- 3,000 a year of the outer grip of a hand-operated acid dispenser. Users lift and press it 70 mm, and may turn it freely.
- Heights are from its lower end. It slides on a fixed 21 mm tube. At rest its lowest 4.3 mm stands in a 41.1 mm well.
- A toothed track, 85.4 x 15.4 mm, is welded inside, centred at 45.5 mm. Its teeth reach in to 14.3 mm from the axis. Two lugs, 5.4 mm wide and 78.7 mm over their ends, locate it.
- Between the lugs slides a pointer's key, 5.3 mm wide. The pointer's saddle has a 20.25 mm radius, and its tip reaches 28° round.
- It reads 10 ml at 14 mm and 1 ml at 77 mm, in 0.2 ml steps.
- A 44 mm top cap with a 41 x 1.5 mm internal thread seats at 111.5 mm and takes 8 mm of thread.
- Pulls and shoves reach 100 N. Acid vapour and ethanol wipes reach it.

This is a large dry part, so I mould it in PP, which is cheap and light. The core draws out of the top, so the bore opens from 34 mm to about 36 mm.

A 2.5 mm floor at the lower end has a 21.3 mm hole and guides the sleeve on its tube. The outside is 40.5 mm, which fits the pointer's saddle and leaves 0.3 mm a side in the well.

One slot, 79 x 5.6 mm, serves two parts. Its ends locate the track's lugs, and the pointer's key runs between them. A split cavity forms it together with the scale and the thread.

The scale is moulded as grooves 0.2 mm deep, so wiping can't remove it. They are 1.4 mm apart, with longer ones every 7 mm, and start 27° round, just under the pointer's tip. Without figures, users would have to count along 46 lines to know how much acid they have set. So the figures 1 to 10 stand beside the longer grooves, from 45° round, with 10 at 14 mm and 1 at 77 mm. They are 3 mm high and 0.2 mm deep, and their walls run along the cavity's draw so that they release. I build them from straight bars and draw them narrow, as the curve there widens them by about half.

The top flares to 44 mm to meet the cap. The thread's root is the thinnest ring, at about 170 mm². There 100 N makes 0.6 MPa.

The part in CadQuery (millimetres):

```python
"""Sleeve."""

from math import radians, tan
import cadquery as cq

PLAY = 0.3
SEAM = 0.3
TAPER = 0.55  # degrees of draft on deep walls
DRAFT = tan(radians(TAPER))
SEAT_THREAD = (41, 1.5)
PER_ML = 7
MOST_ML = 10
STEP_ML = 0.2
SUPPORT_D = 21
SLEEVE_D, SLEEVE_BORE, SLEEVE_Z, SLEEVE_BASE, FLARE_Z, SEAT_Z = 40.5, 34, 286.5, 2.5, 387, 398
SEAT_D = 44
SEAT_SPIGOT = 8
SLOT_L = 79
SLOT_W = 5.6
SLOT_Z = 332
TICK_FROM, TICK_SHORT, TICK_LONG, TICK_W, TICK_DEPTH = 27, 9, 16, 0.5, 0.2  # start, in degrees round from the slot; short and long arcs, in degrees; width and depth, in mm
FIGURE_FROM = 14.4  # sideways from the slot's middle, which is 45 degrees round
DIGIT_W, DIGIT_H, DIGIT_PITCH, BAR_W, BAR_H = 1.3, 3, 1.7, 0.3, 0.4  # widths as seen along the cavity's draw
# Bars of the digits 0 to 9, between corners 0 and 1 at the top, 2 and 3 in the middle, 4 and 5 at the foot
DIGITS = ("01 04 15 45", "15", "01 13 23 24 45", "01 15 23 45", "02 15 23",
          "01 02 23 35 45", "01 04 23 35 45", "01 15", "01 04 15 23 45", "01 02 15 23 45")
TOOTH = PER_ML * STEP_ML
TRAVEL = PER_ML * (MOST_ML - 1)


def sleeve_bore(z):
    return SLEEVE_BORE / 2 + DRAFT * (z - SLEEVE_Z - SLEEVE_BASE)


def corner(n):
    """A digit's corner: how far left of its right-hand bar, and how far above its middle."""
    return (1 - n % 2) * (DIGIT_W - BAR_W), (1 - n // 2) * (DIGIT_H - BAR_H) / 2


r, thread, shoulder, guide = SLEEVE_D / 2, SEAT_THREAD[0] / 2, SEAT_Z - SLEEVE_Z, (SUPPORT_D + PLAY) / 2
top, middle, flare = shoulder + SEAT_SPIGOT, SLOT_Z - SLEEVE_Z, FLARE_Z - SLEEVE_Z
seam = [(r, flare - SEAM), (r - SEAM, flare), (r, flare + SEAM)]
piece = (
    cq.Workplane("XZ")
    .moveTo(guide, 0)
    .lineTo(r - 1, 0)
    .tangentArcPoint((r, 1), relative=False)
    .polyline(
        [*seam, (SEAT_D / 2, shoulder - 1.2), (SEAT_D / 2, shoulder - 0.15), (thread, shoulder), (thread, top - 0.6), (thread - 0.6, top),
         (sleeve_bore(SLEEVE_Z + top), top), (SLEEVE_BORE / 2, SLEEVE_BASE), (guide, SLEEVE_BASE)],
        includeCurrent=True,
    )
    .close()
    .revolve(360, (0, 0, 0), (0, 1, 0))
)
slot = cq.Workplane("YZ").center(0, middle).slot2D(SLOT_L, SLOT_W, 90).extrude(-SLEEVE_D)
piece = piece.cut(slot)

groove = [(r - TICK_DEPTH, -TICK_W / 2), (r + 1, -TICK_W / 2), (r + 1, TICK_W / 2), (r - TICK_DEPTH, TICK_W / 2)]
for arc, pitch in ((TICK_SHORT, TOOTH), (TICK_LONG, PER_ML)):  # the scale
    tick = (
        cq.Workplane("XZ")
        .polyline(groove)
        .close()
        .revolve(arc, (0, 0, 0), (0, 1, 0))
        .rotate((0, 0, 0), (0, 0, 1), 180 - TICK_FROM - arc)
    )
    for k in range(round(TRAVEL / pitch) + 1):
        piece = piece.cut(tick.translate((0, 0, middle - TRAVEL / 2 + k * pitch)))

figures = cq.Workplane("YZ")
for k in range(MOST_ML):  # 10 is the lowest
    for place, digit in enumerate(reversed(str(MOST_ML - k))):
        for a, b in DIGITS[int(digit)].split():
            (y1, z1), (y2, z2) = corner(int(a)), corner(int(b))
            bar = (
                cq.Workplane("YZ")
                .center(FIGURE_FROM + place * DIGIT_PITCH + (BAR_W + y1 + y2) / 2, middle - TRAVEL / 2 + k * PER_ML + (z1 + z2) / 2)
                .rect(abs(y1 - y2) + BAR_W, abs(z1 - z2) + BAR_H)
                .extrude(-SLEEVE_D)  # along the cavity's draw
            )
            figures = figures.union(bar)
core = cq.Workplane("XY").circle(r - TICK_DEPTH).extrude(top)  # leaves the figures as deep as the grooves
piece = piece.cut(figures.cut(core))

result = piece
```
